When a robot's lower arm overruns its range, something soft has to meet the stop before metal does. One such buffer sits on each side of a cast rib on the arm.

Measure outward from the shoulder axis and up from the arm's flat seat. The rib's flank, which rises 39 mm above the seat, backs the buffer. The stop must first touch it 40 mm in front of that flank. The stop's flat face spans 126 to 168 mm from the axis and starts 7 mm above the seat; there is free height up to 60 mm. An M6 thread in the seat lies 116 mm from the axis and 20 mm in front of the flank.

The drive can press with 2,600 N m. Expect oil, dirt and repeated hits; depots replace the buffer with hand tools. We need 3,000 a year, and one shape should serve both sides.

At a mean radius of 147 mm, 2,600 N m becomes 17.7 kN. I make the buffer a solid block of hard NBR, 90 Shore A, which stands oil, pressed in a mould.

It is 40 mm thick to fill the space between rib and stop, and 40 mm high, so the stop covers 33 mm of it. Over the 42 mm length that gives about 13 MPa. With λ as the share of the thickness that is left, the stress is about E/3 × (1/λ² − λ). Common NBR of 70 Shore A, with E about 5.5 MPa, would be squeezed by 25 mm, well over half its thickness and too much for repeated hits. At 90 Shore A, with E about 20 MPa, it gives way by 15 mm, so the order must name that hardness. The rib takes the force, and the screw only keeps the block in place. How much crash energy it absorbs has to be tested.

A tapered hole, 7 to 8.4 mm across, runs down through the middle and softens the first touch. The outer end comes to a blunt point, and the top edge is rounded 2 mm.

Toward the axis a tab 5 mm thick reaches the thread. Its 7.8 mm hole grips a steel sleeve, so the screw tightens on metal and not on rubber. The block is symmetrical and fits either side of the rib.

The part in CadQuery (millimetres):

```python
"""Damper. The origin lies on the seat, in the middle of the screw hole, 116 mm out from the shoulder axis; x points away from that axis and z up from the seat."""

import math
import cadquery as cq

LIMITER = (6.4, 8, 5)
INNER, OUTER, HIGH = 126, 168, 40
DAMPER_THICK = 40
DAMPER_TAB = 10
PAD_SEAT = LIMITER[2]


def drafted(points, radius, high, inset):
    """A pad with round corners and sloping sides, which move inward by the inset over its height."""
    profile = cq.Sketch().polygon([*points, points[0]]).vertices().fillet(radius)
    return cq.Workplane("XY").placeSketch(profile).extrude(high, taper=math.degrees(math.atan(inset / high)))


half, end = DAMPER_THICK / 2, DAMPER_TAB + OUTER - INNER

block = drafted([(DAMPER_TAB, -half), (end, -half), (end + 6, 0), (end, half), (DAMPER_TAB, half)], 4, HIGH, 0.5)
block = block.faces(">Z").edges().fillet(2)

pad = drafted([(-8, -9), (DAMPER_TAB + 8, -9), (DAMPER_TAB + 8, 9), (-8, 9)], 6, PAD_SEAT, 0.2)
screw_hole = cq.Workplane("XY").circle((LIMITER[1] - 0.2) / 2).extrude(PAD_SEAT)

# softens the first touch
core = cq.Workplane("XY").center((DAMPER_TAB + end) / 2, 0).circle(7 / 2).extrude(HIGH, taper=-1)

result = block.union(pad).cut(screw_hole).cut(core)
```
